A 4.6 kg instrument hangs in a float's well from this part; design for 70 N. Datum: instrument axis, y forward. Four M6 screws hold the instrument at (±52, ±22), and its 20 mm connector comes up at (0, -17). The part lies on six post tops at one height: four of 16 mm at (±77, ±64) and two of 10 mm at (±98, 0). The last two hold M6 thumb screws with a 14 mm collar under a 22 mm head; they stay in their posts and are only slackened by 2.5 mm. Instrument and part must then come free by hand and lift straight out, but must not work loose afloat. On top, small fittings need M4 threads at (±13, 4), (±10.5, -81) and (-68, -62). The instrument's radio must get through. Wet, 200 a year.

Metal would cover the radio, so the plate is phenolic laminate, 6 mm thick, which also takes M4 threads directly. It is routed from sheet, 204 x 176 mm, to reach past the 16 mm posts.

Since the thumb screws stay put, the plate turns out from under them. Each side has a notch with a hook round the screw and a bay of 14 mm radius, 25° further round, that lets the 22 mm head pass. The two notches mirror each other through the centre, so one twist frees both. Recesses 2 mm deep and 14.6 mm wide take the collars; until the screws are slackened by more than that, the plate can't turn. They leave 4 mm of laminate.

Two more M4 threads at ±(95, 14) take screws whose heads, under the plate, meet the 16 mm posts after 25°, so the user feels when to lift. A 24 mm hole clears the connector.

The model, in OpenSCAD:

```openscad
// Instrument plate.

$fn = 96;
eps = 0.01;

POST_X = 98;
REST_X = 77;
REST_Y = 64;
REST_D = 16;
PLATE_W = 204;
PLATE_L = 176;
PLATE_T = 6;
PLATE_R = 10;
TWIST = 25;  // the plate turns until its bays pass the thumb screws
BAY_R = 14;
STOP_R = 96;  // two screw heads under the plate then meet the rest posts
STOP_HEAD_D = 7;
THUMB_COLLAR = 14;
LOCK_D = THUMB_COLLAR + 0.6;  // the thumb screws' collars sit in recesses, so that the plate can't turn out
LOCK_DEPTH = 2;
BAY_FLANK = 35;  // the angles at which the bay's sides leave it, and where the hook's side bends toward it
BAY_RAMP = 30;
HOOK_KNEE = [2, 14];
MOUTH_R = 3;
PROFILER_SCREWS = [for (x = [52, -52], y = [22, -22]) [x, y]];
SOCKET_Y = -17;
SOCKET_HOLE = 24;
GUARD_SCREWS = [[13, 4], [-13, 4]];
CLAMP_Y = -81;
CLAMP_PITCH = 21;
LEASH_AT = [-68, -62];
M6_CLEAR = 6.6;
M4 = 4;
SIDES = [1, -1];  // starboard, port

REST_R = norm([REST_X, REST_Y]);
STOP_ANGLE = atan2(REST_Y, REST_X)
    - acos((pow(REST_R, 2) + pow(STOP_R, 2) - pow((REST_D + STOP_HEAD_D) / 2, 2)) / (2 * REST_R * STOP_R))
    - TWIST;
TWIST_STOPS = [for (s = SIDES) s * STOP_R * [cos(STOP_ANGLE), sin(STOP_ANGLE)]];
CLAMP_SCREWS = [for (s = SIDES) [s * CLAMP_PITCH / 2, CLAMP_Y]];
PLATE_TAPS = concat(GUARD_SCREWS, CLAMP_SCREWS, [LEASH_AT], TWIST_STOPS);

hook = M6_CLEAR / 2;
bay = POST_X * [cos(TWIST), -sin(TWIST)];

function arc(centre, r, from, to, steps = 24) =
    [for (i = [0 : steps]) let (a = from + (to - from) * i / steps) centre + r * [cos(a), sin(a)]];

// a bayonet: the bay passes the thumb screw's head, the hook goes under it
module notch() {
    ramp = bay + BAY_R * [-cos(BAY_RAMP), sin(BAY_RAMP)];
    flank = bay - BAY_R * [sin(BAY_FLANK), cos(BAY_FLANK)];

    // centres of the mouth's two rounded corners
    lip_x = PLATE_W / 2 - MOUTH_R;
    upper = [lip_x, hook + MOUTH_R];
    lower = [lip_x, flank[1] - (lip_x + MOUTH_R * sin(BAY_FLANK) - flank[0]) * tan(BAY_FLANK)
                    - MOUTH_R * cos(BAY_FLANK)];

    translate([POST_X, 0]) circle(hook);
    translate(bay) circle(BAY_R, $fn = 144);
    polygon(concat(
        [
            [POST_X, hook],
            [POST_X - hook, 0],
            [POST_X - hook - HOOK_KNEE[0], -HOOK_KNEE[1]],
            ramp,
            flank
        ],
        arc(lower, MOUTH_R, 90 - BAY_FLANK, 0),
        [[PLATE_W / 2 + 1, lower[1]], [PLATE_W / 2 + 1, upper[1]]],
        arc(upper, MOUTH_R, 0, -90)
    ));
}

module outline() {
    difference() {
        offset(r = PLATE_R)
            square([PLATE_W - 2 * PLATE_R, PLATE_L - 2 * PLATE_R], center = true);
        for (a = [0, 180]) rotate(a) notch();
    }
}

module holes(places, d) {
    for (p = places)
        translate([p[0], p[1], -PLATE_T - eps])
            cylinder(d = d, h = PLATE_T + 2 * eps);
}

difference() {
    translate([0, 0, -PLATE_T]) linear_extrude(PLATE_T) outline();

    holes(PROFILER_SCREWS, M6_CLEAR);
    holes(PLATE_TAPS, M4);
    holes([[0, SOCKET_Y]], SOCKET_HOLE);

    for (s = SIDES)
        translate([s * POST_X, 0, -LOCK_DEPTH])
            cylinder(d = LOCK_D, h = LOCK_DEPTH + eps);
}
```
